This is the mower's outer body, which floats over the chassis and feels every bump. Origin on the lawn under the drive axle, y backward, mm.

It stands on four rubber buffers, 40 high, which together give 1 mm for every 11.6 N of push. Their M5 studs go into M5 x 8 inserts, set hot into this part. The buffers have their tops at z 191, at (±133, −250) and (±130, 54). It moves 12 back and 5 any other way, and a push is 150 N. The tyres, 224 across, fill x 160 to 208 each side. The dock's head, 100 wide and 20 thick, enters the nose with its underside at z 71.

A coloured cover is screwed on at (±60, −424), (±156, −296), (±128, −130), (±118, 8), and a console frame at (±62, −345), (±99, −232), (±82.5, −50). Two magnets, 10 x 5, have their undersides at z 163.5, (±48, −351). The chassis has a fence round each, and the magnets' cups, 15 across, end the nose's travel against it. At the tail this part's inside meets ears on the chassis, under the rear buffers, before it can touch a tyre.

A lamp in the frame has a lead, whose plug passes the roof at (0, −345). Two hollows in the cover, before its sonars, dip through the roof round (±138, −372), where the sonars' leads pass too, and the console shows through its middle.

Stay within 700 x 480 x 300. Sun, hose, trees; 20,000 a year.

Flanks, wheel arches, tail and the roof under the cover are one ASA moulding with a 3.5 mm wall. One piece passes a bump from anywhere to all four buffers, and ASA needs no paint in the sun.

Each buffer meets a leg under the roof. Of a 150 N push from the front the buffers take 139 N, about 35 N a leg. It acts at half the buffer's height, some 75 mm below the rear legs' roots, so it bends them with about 2.6 N m. A web along the direction of travel, 2.2 mm thick at its top, spreads that into the roof.

The wheel wells are open further ahead of the tyres than behind them, because the shell moves back more than forward. The lower edge is 36 mm above the lawn at the nose and rises to 45 mm toward the wheels. The nose slot has bevelled sides, to lead the dock's head in.

The roof lies 3.6 mm under the cover's face, so the cover, 3.3 mm thick, finishes level with the flanks. Wells, nose and tail each need a slide in the mould. The sprue sits on the roof under the cover and is drilled out.

The model, in FreeCAD:

```python
"""Skirt. The grey bumper shell: skirt, wheel arches, tail, wings, and the roof that carries cover and bezel."""

import math
import FreeCAD as App
import Part
from FreeCAD import Vector

DRAFT = 1.0
PIN_DRAFT = 0.6
SHUT_OFF = 4  # the lean of faces on which the two halves of a mould close
CORNER = 0.5  # walls meet with an inside radius of half their thickness
GLUE_GAP = 0.05
TRIM_CLEAR = 4.0
TRIM_BOSS = 7.0
WHEEL_R = 112
AXLE_Z = WHEEL_R
CUTTER_Y = -226
RIM_Z = 148  # the chassis's joint; the flange on it carries the buffers
SKIRT_WALL = 3.5
COVER_WALL = 3.3
SEAM = 0.4
DOME_DEPTH = COVER_WALL + 0.3  # the skirt's roof lies so deep under the cover's face
SKIRT_Z = 36
SKIRT_RISE = [(-240, SKIRT_Z), (-90, 45)]
TAIL_Z = 87
HULL_BASE = 16
HULL = [
    ((0, -473), 4, (0, -467, 141), 11, (0, -395, 178), (0, -330, 203), (0, -260)),
    ((42, -471), 4, (40, -465, 141), 11, (36, -393, 179), (24, -329, 203), (8, -259)),
    ((80, -465), 4, (78, -459, 141), 12, (72, -388, 180), (44, -325, 204), (14, -256)),
    ((117, -453), 4, (114, -447, 139), 14, (101, -377, 177), (61, -316, 205), (19, -251)),
    ((152, -433), 4, (149, -428, 141), 17, (122, -362, 177), (74, -303, 207), (23, -243)),
    ((181, -398), 4, (178, -396, 149), 21, (139, -338, 187), (83, -283, 212), (25, -230)),
    ((197, -352), 4, (192, -350, 161), 25, (147, -305, 196), (88, -255, 218), (25, -212)),
    ((201, -295), 4, (192, -293, 174), 30, (147, -260, 207), (88, -222, 226), (25, -190)),
    ((199, -235), 3, (187, -232, 189), 35, (142, -210, 219), (86, -185, 235), (25, -165)),
    ((192, -170), 1, (177, -165, 212), 33, (136, -155, 234), (84, -145, 243), (25, -138)),
    ((180, -100), 0, (166, -97, 242), 24, (130, -97, 250), (82, -100, 251), (25, -110)),
    ((167, -35), 0, (158, -35, 257), 18, (124, -42, 258), (78, -58, 257), (25, -84)),
    ((160, 22), 0, (153, 20, 259), 16, (121, 6, 261), (72, -20, 260), (24, -62)),
    ((156, 70), 0, (148, 62, 236), 15, (114, 42, 262), (63, 6, 261), (21, -47)),
    ((143, 108), 0, (132, 97, 212), 12, (96, 66, 261), (50, 21, 261), (16, -38)),
    ((104, 128), 0, (96, 117, 205), 11, (67, 77, 261), (34, 28, 261), (11, -33)),
    ((52, 135), 0, (49, 123, 204), 11, (33, 80, 261), (17, 31, 261), (6, -31)),
    ((0, 136), 0, (0, 124, 204), 11, (0, 81, 261), (0, 32, 261), (0, -30))]
FLARE_Z = (42, 55, 65, 80)
CROWN_Z, CROWN_SLOPE = 264, 0.16
ARCH = {214: [(-184, 10), (-182, 70), (-175, 120), (-158, 174), (-131, 215), (-87, 248), (-30, 259), (14, 252), (24, 236), (28, 170), (36, 10)],
        202: [(-222, 10), (-198, 72), (-180, 124), (-162, 178), (-134, 220), (-89, 252), (-29, 261), (20, 253), (32, 235), (36, 170), (44, 10)],
        188: [(-290, 10), (-236, 76), (-190, 130), (-166, 181), (-135, 220), (-88, 252), (-27, 260), (27, 254), (41, 235), (45, 170), (53, 10)],
        166: [(-330, 10), (-275, 80), (-218, 138), (-179, 186), (-139, 223), (-88, 251), (-26, 260), (36, 256), (50, 236), (54, 170), (63, 10)],
        136: [(-340, 10), (-290, 80), (-234, 136), (-190, 182), (-144, 217), (-89, 243), (-24, 253), (42, 250), (56, 230), (61, 170), (70, 10)]}
ARCH_INSET = 2.5  # the arch's inside lies so far inboard, and keeps its wall where it runs into the flank
ARCH_SIDE = [(211, 0), (208, 130), (200, 265)]
WHEEL_WELL = [(-92, 26), (-122, 84), (-133, 134), (-129, 180), (-104, 222), (-66, 244), (-24, 248), (8, 239), (24, 226)]
WHEEL_WELL_X, WHEEL_WELL_BACK = 153, 116
ARCH_FACET, ARCH_FACET_DEPTH = [(171, -150), (156, -162), (172, -205), (202, -205), (209, -193), (191, -172), (179, -162)], 1.4  # in plan
ARCH_FACET_Z = 92  # it ends on a level step
NOSE_SLOT, NOSE_SLOT_Y, NOSE_SLOT_BEVEL = [(55, 68), (61, 84), (50, 106)], -465, 20
TAIL_PANEL = [(76, 103), (113, 118), (95, 194)]
TAIL_INNER_PANEL = [(74, 106), (101, 118), (83, 182)]
TAIL_CREASE = [(121, 157), (137, 162), (143, 167), (143, 170), (136, 165), (120, 160)]
TAIL_PANEL_DEPTH = (1, 1.5, 1.8)  # of the panel, the inner panel, and the fields in that
LABEL_FIELD = (162, 25, 155)  # width, height, z of its middle
SIGN_FIELDS, SIGN_PITCH, SIGN_FIELD = 4, 47, (44, 20, 126)
WING = [(60, 112), (78, 137), (150, 141), (186, 136), (193, 119), (154, 119), (150, 76), (120, 76)]
WING_TOP = [(60, 95), (150, 113), (183, 113), (200, 102)]
WING_BEVEL = [(128, 116), (146, 102)]  # y, z along its rear edge
WING_Z, WING_RIB_Z = 95, 78
WING_RIBS = (157, 163, 169, 175, 181)
COVER_EDGE = [(0, -456, 146), (25, -456, 146), (45, -456, 145), (59, -458, 140), (72, -459, 128), (82, -459, 116), (94, -456, 114), (112, -449, 114), (132, -440, 116),
              (151, -428, 119), (167, -409, 122), (179, -393, 125), (187, -371, 128), (192, -350, 129), (194, -330, 124), (194, -308, 112), (194, -286, 100), (193, -260, 99),
              (191, -226, 105), (189, -209, 118), (186, -203, 150), (181, -197, 179), (173, -185, 201), (164, -160, 221), (156, -121, 238), (149, -70, 252), (144, -15, 258),
              (134, 21, 259), (118, 44, 259), (96, 58, 258), (70, 68, 256), (36, 70, 257), (0, 71, 257)]
SCOOP_WINDOW = [(100, -428), (140, -418), (172, -384), (170, -322), (128, -316), (112, -350)]
WELL_TOP = [(0, -318), (40, -316), (70, -305), (86, -278), (92, -230), (86, -186), (77, -146), (74, -90), (72, -30), (68, 4), (52, 19), (26, 23), (0, 24)]
COVER_SCREWS = [(60, -424), (156, -296), (128, -130), (118, 8)]
BEZEL_SCREWS = [(62, -345), (99, -232), (82.5, -50)]
TRIM_WELL = 12  # from the hull down to where a boss of the cover or the console frame stands
TRIM_SEAT = 2.4
POSTS = [(133, -250), (130, 54)]
POST_H = 40
POST_LEG = 10
LEG_GUSSET_T = 2.2  # at its top
LEG_GUSSET_REACH, LEG_GUSSET_TOE = 55, 9  # fore and aft of a buffer's leg, and at its foot toward the middle
FLANGE = 3
POST_Z = RIM_Z + FLANGE
BUMPER_MAGNETS, BUMPER_MAGNET = [(48, -351)], (10, 5)
BUMPER_MAGNET_Z, MAGNET_CUP = 163.5, 15
SHELL_LEAD, SHELL_LEAD_HOLE = (0, -345), 20  # the lamp's plug passes it
SPRUE_AT, SPRUE_HOLE = (103, -152), 10  # the skirt's sprue is drilled out here


def both(places):
    """Each place on the left, and its twin on the right."""
    return [(side * x, *rest) for x, *rest in places for side in (1, -1)]


def whole(half):
    """An outline from its left half."""
    return [*half, *[(-x, y) for x, y in reversed(half) if x]]


def slope(degrees):
    return math.tan(math.radians(degrees))


def on_xz(y=0):
    """The upright plane across the part at y, facing the nose."""
    return App.Placement(Vector(0, y, 0), App.Rotation(Vector(1, 0, 0), 90))


def on_yz(x=0):
    """The upright plane along the part at x, facing left."""
    return App.Placement(Vector(x, 0, 0), App.Rotation(Vector(1, 1, 1), 120))


def outline(points, radius=0, place=App.Placement(), grow=0):
    """A polygon with round corners, as a wire on a plane; it can be moved outward."""
    points = [Vector(*p) for p in points]
    if sum(a.x * b.y - b.x * a.y for a, b in zip(points, points[1:] + points[:1])) < 0:
        points.reverse()
    up = Vector(0, 0, 1)
    corners = []
    for a, p, b in zip(points[-1:] + points[:-1], points, points[1:] + points[:1]):
        u, v = (p - a).normalize(), (b - p).normalize()
        p = p + (u.cross(up) + v.cross(up)) * (grow / (1 + u.dot(v)))
        r = max(radius + (grow if u.cross(v).z > 0 else -grow), 0)
        turn = u.getAngle(v) / 2
        reach = r * math.tan(turn)
        middle = p + (v - u).normalize() * (r / math.cos(turn) - r)
        corners.append((r, *[place.multVec(q) for q in (p - u * reach, middle, p + v * reach)]))
    edges = []
    for (r, start, middle, end), following in zip(corners, corners[1:] + corners[:1]):
        if r > 0:
            edges.append(Part.Arc(start, middle, end).toShape())
        edges.append(Part.makeLine(end, following[1]))
    return Part.Wire(edges)


def prism(points, length, radius=0, place=App.Placement()):
    """An outline drawn along its plane's normal (against it if length is negative)."""
    return Part.Face(outline(points, radius, place)).extrude(place.Rotation.multVec(Vector(0, 0, length)))


def loft(sections, ruled=False):
    return Part.makeLoft(sections, True, ruled, False, 8)


def cone(d, z0, z1, draft=DRAFT, at=(0, 0)):
    """A pin, boss or hole that is d across at z0 and widens toward z1."""
    foot, way, high = Vector(*at, z0), Vector(0, 0, 1 if z1 > z0 else -1), abs(z1 - z0)
    return Part.makeCone(d / 2, d / 2 + high * slope(draft), high, foot, way) if draft else Part.makeCylinder(d / 2, high, foot, way)


def slab(width, length, z0, z1, draft=DRAFT, at=(0, 0)):
    """A pad, rib or pocket that is width by length at z0 and widens toward z1."""
    grow = abs(z1 - z0) * slope(draft)
    u, v = width / 2, length / 2
    wedge = Part.makeWedge(-u, z0, -v, -v - grow, -u - grow, u, z1, v, v + grow, u + grow)
    wedge.Placement = App.Placement(Vector(*at, 0), App.Rotation(Vector(1, 0, 0), 90))
    return wedge


def flowing(points, degree=3):
    """The smooth line that a control polygon steers, from its first point to its last."""
    spans = len(points) - degree
    curve = Part.BSplineCurve()
    curve.buildFromPolesMultsKnots(points, [degree + 1] + [1] * (spans - 1) + [degree + 1], [k / spans for k in range(spans + 1)], False, degree)
    return curve


def spline(points, ends, knots):
    """The cubic line that passes each point at its knot, with the given derivatives at its ends."""
    last = len(points) - 1
    run = [(points[0] + ends[0] * ((knots[1] - knots[0]) / 3), 0.0)]
    for i in range(1, last):
        t0, t1, t2, t3, t4 = (knots[min(max(i + k, 0), last)] for k in (-2, -1, 0, 1, 2))
        before = (t3 - t2) ** 2 / ((t3 - t1) * (t3 - t0))
        after = (t2 - t1) ** 2 / ((t3 - t1) * (t4 - t1))
        known, share = run[-1]
        pivot = 1 - before - after - before * share
        run.append(((points[i] - known * before) * (1 / pivot), after / pivot))
    poles = [points[-1], points[-1] - ends[1] * ((knots[-1] - knots[-2]) / 3)]
    for known, share in reversed(run):
        poles.append(known - poles[-1] * share)
    poles.append(points[0])
    poles.reverse()
    curve = Part.BSplineCurve()
    curve.buildFromPolesMultsKnots(poles, [4] + [1] * (last - 1) + [4], knots, False, 3)
    return curve


def ring(half, steps=None):
    """A closed smooth line through the points of its left half, from the centre line in front to the centre line behind."""
    half = [Vector(*p) for p in half]
    steps = steps or [1.0] * (len(half) - 1)
    ends = [Vector(half[1].x / steps[0], 0, 0), Vector(-half[-2].x / steps[-1], 0, 0)]
    left = spline(half, ends, [sum(steps[:k], 0.0) for k in range(len(half))]).toShape()
    return Part.Wire([left, left.mirror(Vector(0, 0, 0), Vector(1, 0, 0))])


def chords(half):
    return [math.dist(a, b) for a, b in zip(half, half[1:])]


def heading(half, k):
    """The way that a ring runs at point k of its left half."""
    if k in (0, len(half) - 1):
        return Vector(-1 if k else 1, 0, 0)
    before, here, after = (Vector(*half[i]) for i in (k - 1, k, k + 1))
    return ((after - here).normalize() + (here - before).normalize()).normalize()


def grown(half, by):
    """The left half of a ring in plan, moved outward."""
    return [Vector(*p) + heading(half, k).cross(Vector(0, 0, 1)) * by for k, p in enumerate(half)]


def creases(solid, least=60):
    """The edges at which two faces of a solid meet at more than so many degrees."""
    found = []
    for edge in solid.Edges:
        middle = edge.valueAt(edge.getParameterByLength(edge.Length / 2))
        pair = [f.normalAt(*f.Surface.parameter(middle)) for f in solid.Faces if any(e.isSame(edge) for e in f.Edges)]
        if len(pair) == 2 and math.degrees(pair[0].getAngle(pair[1])) > least:
            found.append(edge)
    return found


def paired(solid):
    return [solid, solid.mirror(Vector(0, 0, 0), Vector(1, 0, 0))]


def hull(depth=0.0):
    """The body's outer form, or the form that lies so deep under it."""
    net, lines = [], 46
    for foot, flare, shoulder, radius, roof, inner, crown in HULL:
        foot, shoulder, roof = Vector(*foot, HULL_BASE), Vector(*shoulder), Vector(*roof)
        out = Vector(foot.x - crown[0], foot.y - crown[1], 0).normalize() * flare
        wall = [foot + (shoulder - foot) * ((z - HULL_BASE) / (shoulder.z - HULL_BASE)) for z in (HULL_BASE, *FLARE_Z, shoulder.z - 2 * radius)]
        brow = shoulder + (roof - shoulder).normalize() * min(2 * radius, 0.65 * (roof - shoulder).Length)
        line = flowing([*(p + out * f for p, f in zip(wall, (1.3, 1.2, 1, 0, 0, 0))), shoulder, brow, roof, Vector(*inner),
                        Vector(*crown, CROWN_Z + CROWN_SLOPE * crown[1])], 2)
        net.append([line.value(j / (lines - 1)) for j in range(lines)])
    rings = []
    for j in range(lines):
        half = [station[j] for station in net]
        normals = [heading(half, k).cross(s[min(j + 1, lines - 1)] - s[max(j - 1, 0)]).normalize() for k, s in enumerate(net)]
        if j == 0:
            normals = [Vector(n.x, n.y, 1) for n in normals]
        if j == lines - 1:
            normals = [Vector(0, 0, 1)] * len(net)
        rings.append(ring([p - n * depth for p, n in zip(half, normals)]))
    return loft(rings)


body = hull()


def hull_z(x, y):
    line = Part.makeLine(Vector(abs(x), y, 0), Vector(abs(x), y, 400))
    return max(v.Z for v in line.common(body).Vertexes)


def arch(depth=0.0):
    """The left wheel's arch."""
    sections = []
    for x, line in ARCH.items():
        x -= ARCH_INSET if depth == SKIRT_WALL else 0
        line = [Vector(x, *p) for p in line]
        inward = [(line[min(k + 1, len(line) - 1)] - line[max(k - 1, 0)]).normalize().cross(Vector(1, 0, 0)) for k in range(len(line))]
        moved = [p + n * depth for p, n in zip(line, inward)]
        front, rear = (Vector(x, moved[k].y, line[k].z - depth) for k in (0, -1))
        sections.append(Part.Wire([flowing([front, *moved[1:-1], rear]).toShape(), Part.makeLine(rear, front)]))
    side = [Vector(x - depth, -400, z) for x, z in ARCH_SIDE]
    beside = Part.makePolygon([side[2], Vector(260, -400, side[2].z), Vector(260, -400, side[0].z), side[0]])
    flank = Part.Face(Part.Wire([Part.Arc(*side).toShape(), *beside.Edges]))
    form = loft(sections).cut(flank.extrude(Vector(0, 600, 0))).Solids[0]
    if depth == SKIRT_WALL:
        return form.makeFillet(CORNER * depth, [max(creases(form), key=lambda e: e.Length)])
    return form


def cover_zone(grow=0.0):
    """The part of the hull that the orange cover takes; its sides cross the skin squarely, and stand nearly upright at the tail."""
    skin = max(body.Faces, key=lambda f: f.CenterOfMass.x)
    surface = skin.Surface
    points, normals = [], []
    for k, p in enumerate(COVER_EDGE):
        n = skin.normalAt(*surface.parameter(Vector(*p)))
        n = Vector(max(n.x, slope(SHUT_OFF)) if p[0] else 0, n.y if k < len(COVER_EDGE) - 2 else slope(SHUT_OFF), max(n.z, 0.3)).normalize()
        points.append(Vector(*p) + heading(COVER_EDGE, k).cross(n).normalize() * grow)
        normals.append(n)
    outer, inner = ([p + n * reach for p, n in zip(points, normals)] for reach in (9, -9))
    top = [(p.x * 1.2, -300 + (p.y + 300) * 1.2, 310) for p in outer]
    bottom = [(p.x * 0.8, CUTTER_Y + (p.y - CUTTER_Y) * 0.8, 70) for p in inner]
    return loft([ring(r, chords(COVER_EDGE)) for r in (bottom, inner, outer, top)], ruled=True)


def wing(depth=0.0):
    """The left ledge behind the tyre."""
    foot = 70 - depth
    levels = (84 if depth else foot, foot + 55)  # the room under the wing is open below 84 anyway
    form = loft([outline(WING, 4, App.Placement(Vector(0, 0, z), App.Rotation()), -depth - (z - foot) * slope(2)) for z in levels], ruled=True)
    above = [*((x, z - depth) for x, z in WING_TOP), (WING_TOP[-1][0], 140), (WING_TOP[0][0] - 10, 140), (WING_TOP[0][0] - 10, WING_TOP[0][1] - depth)]
    bevel = [(y - depth / 2, z - depth) for y, z in WING_BEVEL]
    behind = [*bevel, (bevel[1][0], 140), (bevel[0][0], 140)]
    return form.cut([prism(above, -200, place=on_xz()), prism(behind, 200, place=on_yz())])


def stalk(d, z0, z1, draft, at):
    """A cone() that is lofted, to meet the lofted skin."""
    return loft([Part.Wire(Part.makeCircle(d / 2 + abs(z1 - z0) * t * slope(draft), Vector(*at, z0 + (z1 - z0) * t))) for t in (0, 0.5, 1)])


def plug(points, radius, z0, z1, draft):
    """A polygon lofted from z0, narrowing toward z1, to meet the lofted skin."""
    base = outline(points, radius)
    return loft([base.makeOffset2D(-0.01 - abs(z1 - z0) * t * slope(draft)).Wires[0].translated(Vector(0, 0, z0 + (z1 - z0) * t)) for t in (0, 0.5, 1)])


def leg_gusset(foot, top, x, y):
    """The web that carries a bump from a buffer's leg into the skirt: level toward the nose or the tail, slanted toward the middle."""
    outward = 1 if y > 0 else -1
    sections = []
    for inward, z in ((LEG_GUSSET_TOE, foot), (LEG_GUSSET_REACH, top)):
        half = LEG_GUSSET_T / 2 - (top - z) * slope(PIN_DRAFT)
        near, far = y - outward * inward, y + outward * LEG_GUSSET_REACH
        corners = [Vector(x - half, near, z), Vector(x + half, near, z), Vector(x + half, far, z), Vector(x - half, far, z)]
        sections.append(Part.makePolygon([*corners, corners[0]]))
    return loft(sections, ruled=True)


def trim_seat(x, y):
    """The height at which a boss of cover or bezel stands in the skirt's well."""
    return round(hull_z(x, y) - TRIM_WELL)


def skirt_outside():
    recess = cover_zone(SEAM).cut(hull(DOME_DEPTH))
    wells = [stalk(TRIM_BOSS + 1.5, trim_seat(*p), trim_seat(*p) + 22, 3, p) for p in both(COVER_SCREWS + BEZEL_SCREWS)]
    facet = plug(ARCH_FACET, 0, ARCH_FACET_Z, 240, -DRAFT).cut(arch(ARCH_FACET_DEPTH))
    return body.fuse(paired(arch().cut(facet))).cut(recess).fuse(paired(wing())).cut(wells)


def skirt_inside():
    """The room under the skirt with its bosses and ribs, and the windows in its roof."""
    step = cover_zone(SEAM + SKIRT_WALL).cut(hull(DOME_DEPTH + SKIRT_WALL))
    room = hull(SKIRT_WALL).fuse(paired(arch(SKIRT_WALL))).cut(step).fuse(paired(wing(SKIRT_WALL)))
    tail = prism(whole([(260, 0), (260, WING_Z), (144, WING_Z), (136, TAIL_Z)]), 200, place=on_xz(200))
    side = [(-550, -20), (210, -20), (210, SKIRT_RISE[-1][1]), *reversed(SKIRT_RISE), (-550, SKIRT_Z)]
    ground = prism(side, 560, place=on_yz(-280)).fuse(tail.common(prism([(10, 0), (200, 0), (200, 110), (20, 110)], 600, place=on_yz(-300))))
    opening = loft([ring([(p.x, p.y, z) for p in grown(WELL_TOP, by)], chords(WELL_TOP)) for by, z in ((5, 170), (0, 275))], ruled=True)
    windows = [opening, *paired(plug(SCOOP_WINDOW, 8, 130, 205, SHUT_OFF)), stalk(SHELL_LEAD_HOLE, 205, 170, 3, SHELL_LEAD)]
    room = room.fuse(ground).fuse(windows)
    wells = [stalk(TRIM_BOSS + 5.5, trim_seat(*p) - TRIM_SEAT, trim_seat(*p) + 22, 3, p).cut(cone(TRIM_CLEAR, trim_seat(*p) + 1, trim_seat(*p) - 4, 3, p))
             for p in both(COVER_SCREWS + BEZEL_SCREWS)]
    foot = POST_Z + POST_H
    legs = [stalk(POST_LEG, foot, hull_z(*p) + 8, PIN_DRAFT, p).fuse(leg_gusset(foot + 1, hull_z(*p) + 7, *p))
            .cut([cone(6, foot + 8.5, foot - 1, 0, p), stalk(4.9, hull_z(*p) + 9, foot + 8, PIN_DRAFT, p)]) for p in both(POSTS)]
    cups = [stalk(MAGNET_CUP, BUMPER_MAGNET_Z, hull_z(*p) + 5, DRAFT, p)
            .cut([cone(BUMPER_MAGNET[0] + 2 * GLUE_GAP, BUMPER_MAGNET_Z + BUMPER_MAGNET[1], BUMPER_MAGNET_Z - 1, 0, p),
                  stalk(8.4, hull_z(*p) + 6, BUMPER_MAGNET_Z, PIN_DRAFT, p)]) for p in both(BUMPER_MAGNETS)]
    ribs = [slab(1.5, 15, WING_RIB_Z, WING_TOP[1][1] - 1, draft=PIN_DRAFT, at=(x, 128.2)) for x, in both([(x,) for x in WING_RIBS])]
    return room.cut([*wells, *legs, *cups, *ribs])


def skirt_side_cuts():
    """Left and right wheel well, the dock's slot in the nose, and the three levels that are sunk in the tail."""
    def well(x, grow):
        line = [Vector(x, y, z) + Vector(0, y, z - AXLE_Z).normalize() * grow for y, z in WHEEL_WELL]
        back = Part.makePolygon([line[-1], Vector(x, WHEEL_WELL_BACK + grow, line[-1].z - 6), Vector(x, WHEEL_WELL_BACK + grow, 26 - grow), line[0]])
        curve = Part.BSplineCurve()
        curve.interpolate(line)
        return Part.Wire([curve.toShape(), *back.Edges])

    wheel = loft([well(WHEEL_WELL_X, 0), well(WHEEL_WELL_X + 100, 1.5)], ruled=True)
    slot = loft([outline(whole(NOSE_SLOT), 7, on_xz(NOSE_SLOT_Y - reach), reach * slope(NOSE_SLOT_BEVEL)) for reach in (12, -10)], ruled=True)
    width, height, z = LABEL_FIELD
    sign_w, sign_h, sign_z = SIGN_FIELD
    fields = [(0, z, width, height), *[((k - (SIGN_FIELDS - 1) / 2) * SIGN_PITCH, sign_z, sign_w, sign_h) for k in range(SIGN_FIELDS)]]
    levels = [[(whole(TAIL_PANEL), 6), (TAIL_CREASE, 0), ([(-x, z) for x, z in TAIL_CREASE], 0)], [(whole(TAIL_INNER_PANEL), 4)],
              [([(x + u * w / 2, z + v * h / 2) for u, v in ((1, 1), (-1, 1), (-1, -1), (1, -1))], 1) for x, z, w, h in fields]]
    panels = [Part.makeCompound([prism(p, 112, r, on_xz(190)) for p, r in level]).cut(hull(depth)) for level, depth in zip(levels, TAIL_PANEL_DEPTH)]
    return [*paired(wheel), slot, *panels]


skirt = skirt_outside().cut(skirt_inside())
for side_cut in skirt_side_cuts():
    skirt = skirt.cut(side_cut)
skirt = skirt.cut(stalk(SPRUE_HOLE, hull_z(*SPRUE_AT) - 15, hull_z(*SPRUE_AT) + 5, 0, SPRUE_AT))

result = skirt
Part.show(result)
```
